The front half of the wall round a robot's cart-locking module. A matching rear half meets it at the robot's middle. Lengths are from the middle, heights from the floor.

- Deck above: 785 x 560 mm with 50 mm corners, underside at 414.
- Floor plate inside: 777 x 552 mm, from 357 to 360.
- Plastic guide rails on both sides cover 346 mm forward of the middle, from 360 to 410. M3 shoulder screws hold them, 40, 170 and 300 forward, at height 385.
- A 12 mm locking pin slides out on each side, 260 forward, at height 387. It must not touch the wall.
- In front, 54 mm left of centre at height 387, a 12 mm sleeve takes a hexagon key. It must stay below the surface.
- The wall also supports the deck's edge.

I split the wall at the middle of the long sides, so that each half is an open U that can be rolled and both seams hide behind the guide rails, but for 10 mm below the rails and 4 mm above. It is 3 mm S235, laser-cut flat and rolled round two corners.

The corners have a 49 mm outer radius, and the wall stands 1 mm inside the deck's edge all round. It is 64 mm high, from 350 to 414. The deck rests on its top, and the floor plate is welded inside, 7 mm above the lower edge.

The pin openings are 26 mm, which leaves 7 mm round a 12 mm pin, so that it stays clear even if welding pulls the wall. The key's hole is 16.3 mm, so the sleeve can end inside the wall's thickness without rubbing.

The rails' M3 holes are left out of the flat cut, and drilled and tapped after welding, because heat would shift their line.

The model, in OpenSCAD:

```openscad
/*
Module front wall. A hexagon key reaches the cart lock's hand release through its hole.

Drawn turned half round: +x, here called REAR, is the robot's front, and +y its left. The origin is the robot's middle, on the floor.
*/

$fn = 192;

CLEAR_16 = 16.3;
DECK = [785, 560, 6];
DECK_CORNER = 50;
DECK_Z = 420;
MODULE_Z = 350;
MODULE_T = 3;
MODULE_X = DECK[0] / 2 - 1;
MODULE_Y = DECK[1] / 2 - 1;
MODULE_CORNER = DECK_CORNER - 1;
MODULE_TOP = DECK_Z - DECK[2];
GUIDE_Z = 385;
GUIDE_HOLES = [-300, -170, -40, 40, 170, 300];
PIN_X = 260;
PIN_Z = 387;
PIN_OPENING = 26;
OVERRIDE_Y = -54;
eps = 0.1;

// The module's rounded outline, moved inwards by inset.
module outline(inset = 0) {
    offset(r = MODULE_CORNER - inset)
        square([2 * (MODULE_X - MODULE_CORNER), 2 * (MODULE_Y - MODULE_CORNER)], center = true);
}

// The section of the bent sheet: the half of the outline at +x.
module plan() {
    intersection() {
        difference() {
            outline();
            outline(MODULE_T);
        }
        translate([0, -MODULE_Y - eps])
            square([MODULE_X + eps, 2 * (MODULE_Y + eps)]);
    }
}

// A hole through both side walls.
module drill_sides(x, z, d) {
    translate([x, 0, z])
        rotate([90, 0, 0])
            cylinder(d = d, h = 2 * (MODULE_Y + eps), center = true);
}

// A hole through the wall at +x.
module drill_rear(y, z, d) {
    translate([MODULE_X - MODULE_T - eps, y, z])
        rotate([0, 90, 0])
            cylinder(d = d, h = MODULE_T + 2 * eps);
}

difference() {
    translate([0, 0, MODULE_Z])
        linear_extrude(height = MODULE_TOP - MODULE_Z)
            plan();
    drill_sides(PIN_X, PIN_Z, PIN_OPENING);
    for (x = GUIDE_HOLES)
        if (x > 0)
            drill_sides(x, GUIDE_Z, 3);
    drill_rear(-OVERRIDE_Y, PIN_Z, CLEAR_16);
}
```
